A cabinet door's back is a 2 mm aluminium sheet, stiff only near its folded top and bottom edges. The latch pulls on it near the middle of one side.
- This part lies inside the door, against the sheet, and leads that pull to the stiff ends.
- Heights from the door's middle, all on one upright line: the latch's striker is held by M4 screws at -19.5 and +2.5 mm. The sheet has two more M4 holes, at ±150 mm.
- Load: 300 N, drawing the part against the sheet at -8.5 mm.
- The door's seal is squeezed by only 1.5 mm, so the door's edge should give less than that.
- Room: 325 mm high; 19 mm deep at 8 mm to either side of the line.
- Dry. 400 a year.

This is a beam with its load near the middle and its supports 300 mm apart. Stiffness decides its depth. A 6061 bar 16 mm wide and 12 mm deep bends by about 1 mm at 300 N, inside the seal's 1.5 mm. At 8 mm deep it would bend over three times as far, and the seal would open.

Stress is no trouble. At the striker's screw holes the moment is about 21 N m, and the remaining 12 mm of width sees 73 MPa.

A length of 320 mm brings the ends close to the door's stiff edges and leaves 2.5 mm at each end of the room. The depth of 12 mm stays clear of the door's outer skin.

The bar is sawn from stock and tapped right through in a jig, four M4 threads. Adhesive and the two end screws fix it; the pull itself only presses it onto the sheet.

CAD program (build123d, mm):

```python
"""Striker bar. Bonded and screwed inside the door's latch edge; the striker is screwed into it."""

from build123d import *

FRAME_Y = -228
FRAME_T = 2
PROFILE = 20
UPRIGHT_FRONT_Y = FRAME_Y + FRAME_T + PROFILE / 2
FRONT_SCREW_X = 207
LATCH_POST_XY, LATCH_POST_W = (FRONT_SCREW_X, UPRIGHT_FRONT_Y), 12
STRIKER_BAR, BAR_SCREW_Z = (16, 12, 320), 150  # carries a pull on the locked door to its flanges
LATCH_Z = -8.5
LATCH_X, LATCH_T = LATCH_POST_XY[0] + LATCH_POST_W / 2, 3
SOLENOID_AXIS = 16.8
HOOK_X = LATCH_X + LATCH_T + SOLENOID_AXIS
STRIKER_HOLES = (-11, 11)
X = Vector(1, 0, 0)
Y = Vector(0, 1, 0)


def facing(origin, normal, across=None):
    """A place whose z axis points along the normal."""
    return Plane(origin, x_dir=across or (Y if abs(normal.X) > 0.9 else X), z_dir=normal).location


STRIKER_FIXINGS = [(HOOK_X, LATCH_Z + z) for z in STRIKER_HOLES]
BAR_FIXINGS = [(HOOK_X, s * BAR_SCREW_Z) for s in (-1, 1)]
BAR_HOLES = [facing((0, 0, z), Y) for _, z in STRIKER_FIXINGS + BAR_FIXINGS]

with BuildPart() as bar:
    Box(*STRIKER_BAR, align=(Align.CENTER, Align.MAX, Align.CENTER))
    with Locations(*BAR_HOLES):
        Hole(4 / 2, STRIKER_BAR[1])

result = bar.part
```
